Three levelling screws raise and tilt the head of a surveying instrument. Each runs in one of these nuts, and wear in the thread must be adjustable at a depot.

Heights are from the underside of the cast body that holds the nut.

- Body: 13 mm reamed bore, 18.5 mm deep, open at both ends.
- Screw: M8 x 0.75, stainless. A 9 mm washer on its top and the floor of its handwheel face each other 29.2 mm apart. The nut is the stop for both, and the travel is 10 mm.
- The wheel's floor lies in a cup 17 mm wide and 8.6 mm deep. The cup's rim must not touch the body.
- An M3 cone-point screw can come in through the body's side, 5.5 mm up.
- Load: about 90 N along the axis.
- Rain and grit; 9,000 a year.

The stops settle the length: 29.2 less 10 mm of travel leaves 19.2 mm between the wheel's floor and the washer. The M8 x 0.75 thread fills all of it. Above the thread the bore opens to 9.5 mm, and the washer lands on that step.

The nut is turned from brass C360, which runs well on a stainless screw, and nickel-plated. A 16 mm flange enters the wheel's cup and reaches 10.5 mm below the body, so the cup's rim stays 1.9 mm clear at the lower stop. The flange seats on the body, and a 13.04 mm land is pressed into the bore. The land's upper edge enters first. Left square, it would stand 0.02 mm proud of the bore all round and shave it, so the top 0.5 mm of the land is a taper, from 12.8 mm at its upper end to 13.04 mm. Below it, 4 mm of full land grip the bore.

For wear, a 0.8 mm slit is cut across the nut 5.5 mm up, leaving a web of 1.8 mm on the far side. The cone-point screw spreads the slit and pushes the last 2.8 mm of thread away from the rest, which takes up the play. From just below the slit upward the outside is 12.6 mm, so the body doesn't hold that end.

The model, in FreeCAD:

```python
"""Foot nut, upright. The body's underside is at z = 36.5 (BODY_BOTTOM), not at z = 0."""

import FreeCAD as App
import Part
from FreeCAD import Vector

FOOT_NUT_D, FOOT_NUT_BOTTOM = 13, 26
FOOT_NUT_STEP = 45.2
FOOT_NUT_NECK, NUT_SLIT, NUT_SLIT_END = 12.6, 0.8, -4.5  # the set screw's cone opens a slit across the nut, which takes up the thread's play and wear
BODY_BOTTOM = 36.5
SET_SCREW_Z = 42

# The contours' points are (diameter, z)
# The press land ends in a taper that starts below the bore's diameter, and leads it in
outside = [(15.4, FOOT_NUT_BOTTOM), (16, FOOT_NUT_BOTTOM + 0.3), (16, BODY_BOTTOM - 0.3), (15.4, BODY_BOTTOM),
           (FOOT_NUT_D + 0.04, BODY_BOTTOM), (FOOT_NUT_D + 0.04, SET_SCREW_Z - 1.5),
           (FOOT_NUT_D - 0.2, SET_SCREW_Z - 1), (FOOT_NUT_NECK, SET_SCREW_Z - 1),
           (FOOT_NUT_NECK, FOOT_NUT_STEP + 5.7), (FOOT_NUT_NECK - 0.6, FOOT_NUT_STEP + 6)]
inside = [(8.6, FOOT_NUT_BOTTOM), (8, FOOT_NUT_BOTTOM + 0.3), (8, FOOT_NUT_STEP - 0.3), (8.6, FOOT_NUT_STEP),
          (9.5, FOOT_NUT_STEP), (9.5, FOOT_NUT_STEP + 5.7), (10.1, FOOT_NUT_STEP + 6)]

points = [Vector(d / 2, 0, z) for d, z in outside + inside[::-1]]
section = Part.Face(Part.makePolygon(points + points[:1]))
nut = section.revolve(Vector(0, 0, 0), Vector(0, 0, 1), 360)

slit = Part.makeBox(8 - NUT_SLIT_END, 16, NUT_SLIT, Vector(NUT_SLIT_END, -8, SET_SCREW_Z - NUT_SLIT / 2))
nut = nut.cut(slit)

result = nut
Part.show(result)
```
